Closes the cooling well in the belly of a drone's mapping unit and carries its two fans. Dimensions in mm, x from the middle, y from the well's front wall.

- Well: 84 wide, 76 long, upright walls, corners rounded to 3.2.
- Fixing: M2.5 threads in four bosses at (±38.7, 33) and (±38.7, 72).
- Fans: 35 square, 11 g each, centred at (±17.7, 58), lying on the grille with their 28 mm intakes facing it. Each takes two 2.2 tapping screws, 14.5 off its centre both ways, on one diagonal.
- A finned heat sink, 70 wide, fills y = 1.5 to 37.5. The fans blow through it toward the front wall, and the air must leave there.
- Keep out stones over 3 mm and fingers.
- Outdoors, -10 to 45 °C; 150 wanted yearly.

Fresh air must come in under the fans and warm air go out at the far end of the fins, so the plate has two separate fields of slots and is closed between them.

Each fan draws through seven slots, 22 mm long, with 400 mm² of opening. About 360 mm² of that lies under its round intake; the fan's frame covers the ends of the outer slots. Seventeen slots, 12 mm long, lie next to the front wall and let the air out through 530 mm². All are 2.6 mm wide, which stops a 3 mm stone, with 1.4 mm bars between them.

I print it in PA12 powder: so many slots cost nothing extra there, and 150 a year need no mould. At 1.6 mm thick it carries the 22 g of fans easily. It is 0.3 mm smaller than the well on every side, with 3.2 mm corners. Holes of 2.9 mm match the bosses, and 2.5 mm ones pass the fan screws.

The model, in build123d:

```python
"""Grille. The well's front wall is at y = 21; the fans lie on the top face, z = 0."""

from build123d import *

SIDES = (-1, 1)
WELL_HALF = 42
WELL_ENDS = (21, 97)
GRILLE_SCREWS = [(sx * 38.7, y) for sx in SIDES for y in (54, 93)]
FANS = [(s * 17.7, 79) for s in SIDES]
FAN_HOLES = [(s * 14.5, s * 14.5) for s in SIDES]
FAN_SCREWS = [(x + u, y + v) for x, y in FANS for u, v in FAN_HOLES]
ADD = Mode.ADD
CUT = Mode.SUBTRACT
PLANES = {"z": Plane.XY, "x": Plane.YZ, "y": Plane.XZ}


def outline(points):
    """Sketch of a polygon; a third number rounds that corner."""
    with BuildSketch() as sketch:
        with BuildLine():
            Polyline([p[:2] for p in points], close=True)
        make_face()
        for p in points:
            if len(p) > 2 and p[2]:
                fillet(sketch.vertices().sort_by_distance((p[0], p[1], 0))[0], p[2])
    return sketch.sketch


def oblong(u, v, radius=0):
    return [(u[0], v[0], radius), (u[1], v[0], radius), (u[1], v[1], radius), (u[0], v[1], radius)]


def slab(sketch, start, end, along="z", mode=ADD):
    """Extrudes a sketch along an axis. It is drawn in x, y for "z"; in y, z for "x"; in x, z for "y"."""
    way = Vector(*(float(along == a) for a in "xyz"))
    face = Pos(way * min(start, end)) * (PLANES[along] * (outline(sketch) if isinstance(sketch, list) else sketch))
    add(extrude(face, abs(end - start), dir=way, mode=Mode.PRIVATE), mode=mode)


def block(x, y, z, mode=ADD, radius=0):
    slab(oblong(sorted(x), sorted(y), radius), *z, mode=mode)


def rod(d, start, end, at=((0, 0),), along="z", mode=ADD):
    """Round bosses, or with CUT holes, along an axis."""
    middle = (start + end) / 2
    with Locations([{"z": (u, v, middle), "x": (middle, u, v), "y": (u, middle, v)}[along] for u, v in at]):
        Cylinder(d / 2, abs(end - start), rotation={"z": (0, 0, 0), "x": (0, 90, 0), "y": (90, 0, 0)}[along], mode=mode)


def hole(d, start, end, at=((0, 0),), along="z"):
    rod(d, start, end, at, along, CUT)


def about(half):
    return -half, half


y0, y1 = WELL_ENDS
with BuildPart() as grille:
    block(about(WELL_HALF - 0.3), (y0 + 0.3, y1 - 0.3), (-1.6, 0), radius=3.2)
    with Locations([(x + dx, y) for x, y in FANS for dx in range(-12, 13, 4)]):
        block(about(1.3), about(11), (-2, 0), CUT)
    with Locations([(x, 0) for x in range(-32, 33, 4)]):
        block(about(1.3), (y0 + 2, y0 + 14), (-2, 0), CUT)
    hole(2.9, -2, 0, GRILLE_SCREWS)
    hole(2.5, -2, 0, FAN_SCREWS)

result = grille.part
```
